Four toggle latches hold down the lid of an outdoor robot, and each needs a catch on the lid for its wire bail, 160 a year. Measured outward from the lid's edge, the bail's 2.4 mm wire lies 7 mm outside, with its underside 2 mm above the lid's top, and is 17.6 mm wide inside; the lid's top is flat up to 5 mm inside the edge and has two M3 threads 16 and 26 mm inside it. The latch is set to pull down with about 100 N, and the wire must not slip off when the robot shakes.

The wire sets the thickness: a 2 mm strip lying on the lid brings its top to the wire's underside. The strip is 14 mm wide, which leaves 1.8 mm to the bail on each side, and runs 11 mm past the lid's edge. There its end turns up to 8 mm above the lid, 0.8 mm beyond the wire, so the bail can't slide off.

The pull acts 12 mm outside the lid's flat. 100 N × 12 mm on a section of 14 × 2 gives 129 MPa. 304 bears about 205, so the strip would start to bend near 160 N, and the latch must not be set harder than that.

Stainless steel keeps its surface where the wire rubs, which paint wouldn't. It is laser-cut with its two screw holes and bent once.

The part in FreeCAD (millimetres):

```python
"""Catch strip. x runs outward from the robot's middle, and the lid's edge is at x = 134; the lid's top is at z = 0."""

import math
import FreeCAD as App
import Part
from FreeCAD import Vector

X, Y, Z = Vector(1, 0, 0), Vector(0, 1, 0), Vector(0, 0, 1)
CLEAR = {2: 2.4, 3: 3.4, 4: 4.5, 5: 5.5, 6: 6.6}
CATCH_W, CATCH_T, CATCH_FROM, CATCH_TO, CATCH_LIP, CATCH_SCREWS = 14, 2, 102, 141, 8, (108, 118)


def hole(shape, d, depth, points, way=-Z):
    """Plain holes from the points along way."""
    return shape.cut([Part.makeCylinder(d / 2, depth, p, way) for p in points])


def angle_section(leg_x, leg_y, thickness, radius, placement):
    """The section of sheet bent square: its outer corner at the origin, its legs toward leg_x and leg_y."""
    tx, ty = math.copysign(thickness, leg_x), math.copysign(thickness, leg_y)
    outer = radius + thickness
    cx, cy = math.copysign(outer, leg_x), math.copysign(outer, leg_y)
    toward_corner = Vector(-cx, -cy, 0).normalize()
    centre = Vector(cx, cy, 0)

    inside = Part.Arc(Vector(cx, ty, 0), centre + toward_corner * radius, Vector(tx, cy, 0))
    outside = Part.Arc(Vector(0, cy, 0), centre + toward_corner * outer, Vector(cx, 0, 0))
    leg_along_x = Part.makePolygon([Vector(cx, 0, 0), Vector(leg_x, 0, 0), Vector(leg_x, ty, 0), Vector(cx, ty, 0)])
    leg_along_y = Part.makePolygon([Vector(tx, cy, 0), Vector(tx, leg_y, 0), Vector(0, leg_y, 0), Vector(0, cy, 0)])

    wire = Part.Wire(leg_along_x.Edges + [inside.toShape()] + leg_along_y.Edges + [outside.toShape()])
    face = Part.Face(wire)
    face.Placement = placement
    return face


section = angle_section(
    CATCH_FROM - CATCH_TO - 2 * CATCH_T, CATCH_LIP, CATCH_T, CATCH_T,
    App.Placement(Vector(CATCH_TO + 2 * CATCH_T, CATCH_W / 2, 0), App.Rotation(X, 90)),
)
part = section.extrude(Y * -CATCH_W)
part = hole(part, CLEAR[3], CATCH_T, [Vector(x, 0, CATCH_T) for x in CATCH_SCREWS])

result = part
Part.show(result)
```
